- Carries a small roller on a hand-turned crank; the roller pushes a spring-loaded arm aside to open a pair of feed rollers.
- Datum: the crank's face on the roller side.
- Crank: 6 mm thick, bore 4.98 mm. A fixed plate lies 0.6 mm behind it, so nothing may stand out there.
- Roller: sintered bronze bush, 5 bore × 9 outside × 8 long. It must turn freely and stay on.
- Arm: its flat face touches the roller's rim and extends from 1.4 to 21.4 mm off the datum, past the roller's end.
- Load: up to 95 N across the pin, centred 5 mm from the datum.
- Motion: a 126° turn by hand, several times a day.
- Indoors, dusty, no regular oiling.
- Two per machine, 1,000 a year.

This is a short cantilever that is also a bearing journal. I turn it from C45 bar and grind the 5 mm diameter, which serves both the press fit and the roller.

At the crank's face the bending stress is 95 N × 5 mm / 12.3 mm³ = 39 MPa, which C45 carries without hardening.

The shank is 14.4 mm long: 6 mm in the crank, 8 mm for the roller and 0.4 mm of end play. In the 4.98 mm bore it has 0.02 mm of interference, and it is pressed in until its end is flush with the crank's back.

A head 7.5 mm across and 1.5 mm thick keeps the roller on. It must stay smaller than the 9 mm roller, because the arm's face runs on past it and would otherwise touch the head. A shallow groove under the head gives the grinding wheel its run-out.

The model, in CadQuery:

```python
"""Lift pin. It is pressed into the crank until its end is flush; its head keeps the roller on.

That end, at the crank's back, lies on z = 0; the brief's datum, the crank's face on the roller side, is at z = 6. The head is at the top.
"""

import cadquery as cq

CRANK_T = 6
LIFT_ROLLER, LIFT_ROLLER_PLAY, LIFT_PIN_HEAD = (5, 9, 8), 0.4, (7.5, 1.5)  # a sintered bush, ISO 2795
RELIEF, LEAD_IN = (1.1, 0.2), 0.4  # grooves at shoulders, chamfers at seats

neck = CRANK_T + LIFT_ROLLER[2] + LIFT_ROLLER_PLAY
end = neck + LIFT_PIN_HEAD[1]
pin_r, head_r = LIFT_ROLLER[0] / 2, LIFT_PIN_HEAD[0] / 2

# Half a section, as (radius, z), to revolve about z.
points = [
    (0, 0),
    (pin_r - LEAD_IN, 0),
    (pin_r, LEAD_IN),
    (pin_r, neck - RELIEF[0]),
    (pin_r - RELIEF[1], neck - RELIEF[0]),
    (pin_r - RELIEF[1], neck),
    (head_r - 0.3, neck),
    (head_r, neck + 0.3),
    (head_r, end - LEAD_IN),
    (head_r - LEAD_IN, end),
    (0, end),
]
pin = cq.Workplane("XZ").polyline(points).close().revolve(360, (0, 0, 0), (0, 1, 0))

result = pin
```
